- Carries the inboard end of a track's idler axle and swings to keep the belt tight.
- Datum: pivot axis. "Back" is toward the idler, "forward" the same line extended.
- Pivot: a 36 mm hub, pressed in.
- Idler axle: 12 mm end with an M6 cross thread, 175 mm back. It must move 6 mm further out and 32 mm in, pulled by an M6 bolt from the tip.
- Cross block to the outer arm: M6 threads 60 and 110 mm back, 12 mm either side of the line.
- Damper pin: 12 mm, 47 mm from the pivot, 72 degrees below forward.
- Travel stop: a 32 mm polyurethane buffer, 67.7 mm from the pivot, 11.8 degrees below forward. The arm comes up under it and, within 4 degrees, squeezes it 3.8 mm.
- Loads: 2.6 kN at the axle, 3.1 kN at the buffer.
- Room across: 14 mm. Both sides of the robot; 200 a year.

Everything here lies in one plane, so the arm is a flat lever, laser-cut from 12.7 mm plate, which fits the 14 mm gap. All its cross holes go straight through and the draw hole lies at mid-thickness, so one piece serves left and right.

The laser leaves stock at the hub seat, which is then bored to 35.92 mm for a firm press. The damper pin's hole is reamed.

A 12.2 mm slot lets the axle travel its 38 mm. The tip is cut square 199 mm from the pivot as a seat for the bolt's head, with 12 mm of metal left behind the slot.

The nose tapers from 20 mm radius at the pivot to 8 mm at its end, 66 mm out. The buffer's force bends it most near the hub: 3.1 kN × 41 mm over a section 12.7 × 34 mm is about 52 MPa, low for 6061-T6.

The part in build123d (millimetres):

```python
"""Inner arm."""

import math
from collections import namedtuple
from build123d import *

CLEAR = {3: 3.4, 4: 4.5, 5: 5.5, 6: 6.6, 8: 9, 10: 11}
PRESS = 0.08
FLOAT = 0.2  # play of the axle's end across its slot
BELT_T = 7
TREAD_H = 6
GROUND = BELT_T + TREAD_H
WHEEL_R = 55
ARM_X = -229
ARM_L = 175
ARM_DROP = 28
TIE_POSTS = {"arm": (-164, 169), "rear": (-175, 98), "front": (45, 98)}
TIE_POST_D = 15.8
BUFFER, BUFFER_SQUEEZE = (32, 15, 20), 3.8  # the polyurethane bush on which the arm ends its travel
CRANK_T = 12.7
CRANK_R = (26, 18, 14)
CRANK_SEAT_D = 36
EYE_SPIGOT_D = 12
LEVER_R = 12
IDLER_END_D = 12
ARM_LEVER = 47
ARM_LEVER_ANGLE = -44
ARM_NOSE = (66, 20, 8)
ARM_GIVE = 4
BLOCK_AT = 85
BLOCK_PITCH = (50, 24)
TAKE_UP = (6, 32)
DRAW_SEAT = 24
X = Vector(1, 0, 0)
Z = Vector(0, 0, 1)
ON_FLOOR = (Align.CENTER, Align.CENTER, Align.MIN)


def sin(degrees):
    return math.sin(math.radians(degrees))


def cos(degrees):
    return math.cos(math.radians(degrees))


def polar(radius, degrees, centre=(0, 0)):
    return centre[0] + radius * cos(degrees), centre[1] + radius * sin(degrees)


def corners(pitch, centre=(0, 0)):
    return [(centre[0] + a * pitch[0] / 2, centre[1] + b * pitch[1] / 2) for a, b in ((-1, -1), (1, 1), (-1, 1), (1, -1))]


def on(at, way, across=None):
    """A place whose z points that way."""
    return Location(Plane(at, x_dir=across, z_dir=way))


Bore = namedtuple("Bore", "at along d depth blind tap thread sink ream", defaults=(False, 0, 0, 0, False))


def plain(d, at, along, depth, blind=False):
    return Bore(Vector(at), Vector(along), d, depth, blind)


def reamed(d, at, along, depth):
    return Bore(Vector(at), Vector(along), d, depth, ream=True)


def drill(bores):
    """Cuts the holes in the part being built."""
    for d, depth, blind, tap, thread, sink in dict.fromkeys(b[2:8] for b in bores):
        with BuildPart(mode=Mode.PRIVATE) as tool:
            Cylinder(d / 2, depth, align=ON_FLOOR)
            if tap:
                Cylinder(tap / 2, thread, align=ON_FLOOR)
            if sink:
                Cone(sink / 2, d / 2, (sink - d) / 2, align=ON_FLOOR)
            if blind:
                with Locations((0, 0, depth)):
                    Cone(d / 2, 0, 0.3 * d, align=ON_FLOOR)
        with Locations(*[on(b.at, b.along) for b in bores if b[2:8] == (d, depth, blind, tap, thread, sink)]):
            add(tool.part, mode=Mode.SUBTRACT)


def linked(*circles):
    """A flat lever: the outline drawn taut round circles (x, y, radius), given anticlockwise."""
    normals = taut(circles)
    with BuildSketch() as lever:
        with BuildLine():
            for k, (x, y, r) in enumerate(circles):
                a, b, (nx, ny, nr) = normals[k - 1], normals[k], circles[(k + 1) % len(circles)]
                CenterArc((x, y), r, a, (b - a) % 360)
                Line(polar(r, b, (x, y)), polar(nr, b, (nx, ny)))
        make_face()
    return lever.sketch


def taut(circles):
    """The outward direction of the tangent from each circle to the next."""
    pairs = zip(circles, [*circles[1:], circles[0]])
    return [math.degrees(math.atan2(b[1] - a[1], b[0] - a[0]) - math.acos((a[2] - b[2]) / math.dist(a[:2], b[:2]))) for a, b in pairs]


PIVOT = (ARM_X, GROUND + WHEEL_R + ARM_L * sin(ARM_DROP))


def offset_from(origin, point):
    return point[0] - origin[0], point[1] - origin[1]


def angle_of(point):
    return math.degrees(math.atan2(point[1], point[0]))


def touching(post, root_r, tip_r, reach, post_r=TIE_POST_D / 2):
    """The angle at which a tapered lever, turning anticlockwise about the origin, meets a tie post."""
    return angle_of(post) - math.degrees(math.acos((root_r - tip_r) / reach) - math.acos((root_r + post_r) / math.hypot(*post)))


def cut_circles(holes):
    for place, d in holes:
        with Locations(place):
            Circle(d / 2, mode=Mode.SUBTRACT)


def flat_lever(outlines, holes, thickness):
    with BuildPart() as lever:
        with BuildSketch():
            for circles in outlines:
                add(linked(*circles))
            cut_circles(holes)
        extrude(amount=thickness)
    return lever.part


def pierced(seats):
    """The laser leaves stock in the seats that are bored."""
    return [((b.at.X, b.at.Y), b.d - 2) for b in seats if not b.ream]


HUB_SEAT = plain(CRANK_SEAT_D - PRESS, (0, 0, CRANK_T), -Z, CRANK_T)
BLOCK_SCREWS = corners(BLOCK_PITCH, (-BLOCK_AT, 0))
LEVER_TIP = polar(ARM_LEVER, ARM_LEVER_ANGLE - ARM_DROP)
NOSE_TIP = polar(ARM_NOSE[0], touching(offset_from(PIVOT, TIE_POSTS["arm"]), *ARM_NOSE[1:], ARM_NOSE[0], BUFFER[0] / 2 - BUFFER_SQUEEZE) - ARM_GIVE - ARM_DROP)
DRAW_X = -ARM_L - DRAW_SEAT
INNER_ARM_SEATS = [HUB_SEAT, reamed(EYE_SPIGOT_D, (*LEVER_TIP, CRANK_T), -Z, CRANK_T)]
INNER_ARM_HOLES = [plain(CLEAR[6], (DRAW_X, 0, CRANK_T / 2), X, DRAW_SEAT), *[plain(CLEAR[6], (*p, 0), Z, CRANK_T) for p in BLOCK_SCREWS]]


def axle_slot():
    with BuildSketch() as slot:
        with Locations((-ARM_L + (TAKE_UP[1] - TAKE_UP[0]) / 2, 0)):
            SlotCenterToCenter(sum(TAKE_UP), IDLER_END_D + FLOAT)
    return slot.sketch


def inner_arm_blank():
    """When the drive pulls harder than the spring, the nose comes up under the buffer on a tie post, and the idler stands fast."""
    outlines = [[(DRAW_X + 10, 0, 16), (0, 0, CRANK_R[0])], [(0, 0, ARM_NOSE[1]), (*LEVER_TIP, LEVER_R)], [(0, 0, ARM_NOSE[1]), (*NOSE_TIP, ARM_NOSE[2])]]
    with BuildPart() as arm:
        add(flat_lever(outlines, pierced(INNER_ARM_SEATS), CRANK_T))
        extrude(axle_slot(), amount=CRANK_T, mode=Mode.SUBTRACT)
        split(bisect_by=Plane.YZ.offset(DRAW_X))
    return arm.part


blank = inner_arm_blank()
seats = INNER_ARM_SEATS + INNER_ARM_HOLES

with BuildPart() as piece:
    add(blank)
    drill(seats)

result = piece.part
```
